- One of two pistons that push a rack, 1,963 N at 10 bar. Distances count outward from the rack's end face.
- Rack: 12 mm pilot, 4 long; an M6 x 40 screw must reach 10 mm into it. An 8 x 1.5 O-ring seals the screw.
- Cylinder: 50 H8, not exactly in line with the rack.
- It carries two lip seals 50 x 43 x 3.25, a wear ring 47 mm inside and 5.8 wide, and a magnet ring 46.8 x 35 x 4.
- Cushion: a seal with a 16 mm bore sits at the cylinder's end, 41 mm out at mid-stroke; the piston moves on by 15.7 and should close it for the last 13 mm. An 18 mm pocket lies behind.
- The screw's head, not the piston, must meet the end stop.
- 1,000 a year.

Every feature is round about one axis, so the piston is turned from 6061-T6 bar, with nose, lands and grooves in one chucking.

The body is 18 mm long, which is what two seal grooves, the wear ring's groove and the lands between them need. The magnet lies under the wear ring and costs no length. At 49.4 mm diameter, the metal is 0.3 mm off the cylinder wall when centred. The wear ring, 49.7 mm outside, lets the piston shift 0.15 mm, so 0.15 mm is left at the closest.

A 16 mm nose reaches 38.5 mm out, so it runs about 13 mm into the cushion. Its tapered tip opens the seal gently. The screw sits in an 11 mm counterbore in the nose, on a seat at 34 mm that gives its 10 mm of thread. Its head then stands 1.5 mm proud and takes the blow.

The socket is 12.6 mm for a 12 mm pilot. The cylinder can centre the piston before the screw is tightened. A recess at the bottom holds the O-ring.

The part in build123d (millimetres):

```python
"""Piston."""

from math import radians, tan
from build123d import *

BORE = 50  # H8
EDGE = 0.3  # broken edges of the body
PISTON_D, PISTON_WIDTH, PISTON_LAND = BORE - 0.6, 18, 1.5
LIP_SEAL_ID = 43
LIP_GROOVE_WIDTH = 3.5
LIP_GROOVES = (PISTON_LAND, PISTON_WIDTH - PISTON_LAND - LIP_GROOVE_WIDTH)
WEAR_ID = 47
WEAR_GROOVE_WIDTH = 6
MAGNET_ID = 35
MAGNET_GROOVE_WIDTH = 4.15
NOSE_D, NOSE_LENGTH, NOSE_TAPER, NOSE_TAPER_ANGLE = 16, 20.5, 3, 15
NOSE_END = PISTON_WIDTH + NOSE_LENGTH
PILOT_D, PILOT_LENGTH, PILOT_RADIUS = 12, 4, 0.8
PILOT_FLOAT, PILOT_END_GAP = 0.6, 0.2  # the piston finds the middle of its barrel before its screw is tightened
CENTRE_RING_ROOM = 1.2
CENTRE_RECESS_D = 11
PISTON_SCREW, PISTON_ENGAGED, PISTON_HOLE, PISTON_COUNTERBORE = 40, 10, 6.6, 11
PISTON_SEAT = PILOT_LENGTH - PISTON_ENGAGED + PISTON_SCREW


def half_section(points):
    """The half section of a round piece from (radius, height) corners, to be revolved about Z."""
    with BuildSketch(Plane.XZ) as section:
        with BuildLine():
            Polyline(*points, close=True)
        make_face()
    return section.sketch


def groove(d, outer_d, start, width):
    """The section of a ring groove between two diameters."""
    return half_section([(d / 2, start), (outer_d / 2, start), (outer_d / 2, start + width), (d / 2, start + width)])


def piston_outline():
    """From the tip of the cushion nose to the inner face."""
    nose, body = NOSE_D / 2, PISTON_D / 2
    return [(nose - NOSE_TAPER * tan(radians(NOSE_TAPER_ANGLE)), NOSE_END), (nose, NOSE_END - NOSE_TAPER), (nose, PISTON_WIDTH),
            (body - EDGE, PISTON_WIDTH), (body, PISTON_WIDTH - EDGE), (body, EDGE), (body - EDGE, 0)]


def piston_grooves():
    """Diameter, start and width: two for lip seals, one for the wear ring, and the magnet's under it."""
    return [*[(LIP_SEAL_ID, start, LIP_GROOVE_WIDTH) for start in LIP_GROOVES],
            (WEAR_ID, (PISTON_WIDTH - WEAR_GROOVE_WIDTH) / 2, WEAR_GROOVE_WIDTH), (MAGNET_ID, (PISTON_WIDTH - MAGNET_GROOVE_WIDTH) / 2, MAGNET_GROOVE_WIDTH)]


def piston_socket():
    """Takes the rack's pilot."""
    r = (PILOT_D + PILOT_FLOAT) / 2
    return [(r + PILOT_RADIUS, 0), (r, PILOT_RADIUS), (r, PILOT_LENGTH + PILOT_END_GAP)]


with BuildPart() as piston:
    revolve(half_section([(0, NOSE_END), *piston_outline(), *piston_socket(), (0, PILOT_LENGTH + PILOT_END_GAP)]), Axis.Z)
    # recess for the centre O-ring
    Cylinder(CENTRE_RECESS_D / 2, PILOT_LENGTH + CENTRE_RING_ROOM, align=(Align.CENTER, Align.CENTER, Align.MIN), mode=Mode.SUBTRACT)
    for d, start, width in piston_grooves():
        revolve(groove(d, BORE, start, width), Axis.Z, mode=Mode.SUBTRACT)
    with Locations((0, 0, NOSE_END)):
        CounterBoreHole(PISTON_HOLE / 2, PISTON_COUNTERBORE / 2, NOSE_END - PISTON_SEAT)

result = piston.part
```
